A mower's battery is pushed up into its bay from below, and this piece closes the bay and carries the battery. Datum: the sealing face round the bay's mouth, z up, centred on the bay.
- Bay: 82 × 148 mm, corner radius 4.
- It lies in a recess 120 × 186 mm at its mouth and 7.5 mm deep; nothing, screw heads (3.2 mm) included, may stand out of it.
- Battery: 77 × 143 mm, 1.9 kg. Its underside must stand at z 3 so that its plug is home, and it must not shift sideways.
- A foam pad over the battery, 60 × 90 × 4 mm, is squeezed to 3 mm and always presses it down.
- Six blind screw bosses at x ±52.5, y 0 and ±74, for 3.9 mm screws.
- A closed-cell cord of 3.5 mm seals the joint against hosing, and wants squeezing by about a third.
- Allow 5 g when a wheel drops off a kerb.
- 10,000 a year.

At 5 g the battery presses with 93 N. The pad over it, squeezed by a quarter, adds about 190 N if its foam pushes back with 35 kPa. Together that is some 47 N on each of six screws, still little for a 3.9 mm screw, so the seal and stiffness decide the shape rather than strength. Glass-filled PA6 stays stiff between the screws, and one moulding carries every feature.

The plate is 4 mm thick and 118 × 184 mm, which leaves about 1 mm all round in the recess. With 3.2 mm screw heads under it, it takes up 7.2 of the 7.5 mm.

The cord's groove is 4 mm wide and 2.4 mm deep and runs between bay and screws. It squeezes the cord by 1.1 / 3.5 = 31 % once the faces meet. Only 1.6 mm of plate remains under it, a thin place to watch.

A rim 10 mm high enters the bay and holds the battery's foot with 0.3 mm of play on each side. Six ribs, 3 mm high, set the battery's height and stiffen the plate.

The model, in CadQuery:

```python
"""Hatch. Its top face lies on z = 0, and the bay's middle at x = -82, y = 0; the battery stands on its ribs, inside a rim that enters the bay."""

import math
import cadquery as cq

CASE = (3.9, 3.1, 4.4, 8)
DRAFT = 0.7
SEAL_GROOVE = 4
SEAL_DEPTH = 2.4
BAY = [(-123, 74), (-41, 74)]
HATCH_T, HATCH_LAP, HATCH_SCREW_LAP = 4, 18, 11.5


def lean(depth, degrees=1.0):
    return abs(depth) * math.tan(math.radians(degrees))


def outline(size, radius, inset=0.0):
    shape = cq.Sketch().rect(size[0] - 2 * inset, size[1] - 2 * inset)
    if radius:
        shape = shape.vertices().fillet(radius - inset).reset()
    return shape


def prism(size, radius, z0, z1, inset=0.0, draft=1.0, at=(0, 0)):
    """An outline at z0 that leans inward toward z1 by its draft."""
    start = outline(size, radius, inset)
    end = outline(size, radius, inset + math.copysign(lean(z1 - z0, abs(draft)), draft))
    return (
        cq.Workplane("XY", origin=(at[0], at[1], z0))
        .placeSketch(start, end.moved(cq.Location(cq.Vector(0, 0, z1 - z0))))
        .loft(ruled=True)
    )


def band(size, radius, z0, z1, inset, width, at=(0, 0)):
    """A ring of even width whose middle lies inset from an outline."""
    plane = cq.Workplane("XY", origin=(at[0], at[1], z0))
    outer = plane.placeSketch(outline(size, radius, inset - width / 2)).extrude(z1 - z0)
    inner = plane.placeSketch(outline(size, radius, inset + width / 2)).extrude(z1 - z0)
    return outer.cut(inner)


(x0, y), (x1, _) = BAY
bay = (x1 - x0, 2 * y)
middle = ((x0 + x1) / 2, 0)

hatch = (
    prism(bay, 4, 0, 10, 0.3, at=middle)
    .cut(prism(bay, 4, 0, 10, 2.2, -DRAFT, at=middle))
    .union(prism(bay, 0.1, 0, -HATCH_T, -HATCH_LAP, 3, at=middle))
    .cut(band(bay, 4, -SEAL_DEPTH, 1, -4.5, SEAL_GROOVE, at=middle))
)

for v in (-60, -20, 20, 60):
    hatch = hatch.union(prism((bay[0] - 2, 2), 0, 3, -1, draft=-DRAFT, at=(middle[0], v)))
for x in (x0 + 16, x1 - 16):
    hatch = hatch.union(prism((2, bay[1] - 2), 0, 3, -1, draft=-DRAFT, at=(x, 0)))

hatch_screws = (
    cq.Workplane("XY", origin=(middle[0], 0, -5))
    .rarray(bay[0] + 2 * HATCH_SCREW_LAP, y, 2, 3)
    .circle(CASE[2] / 2)
    .extrude(6)
)

result = hatch.cut(hatch_screws)
```
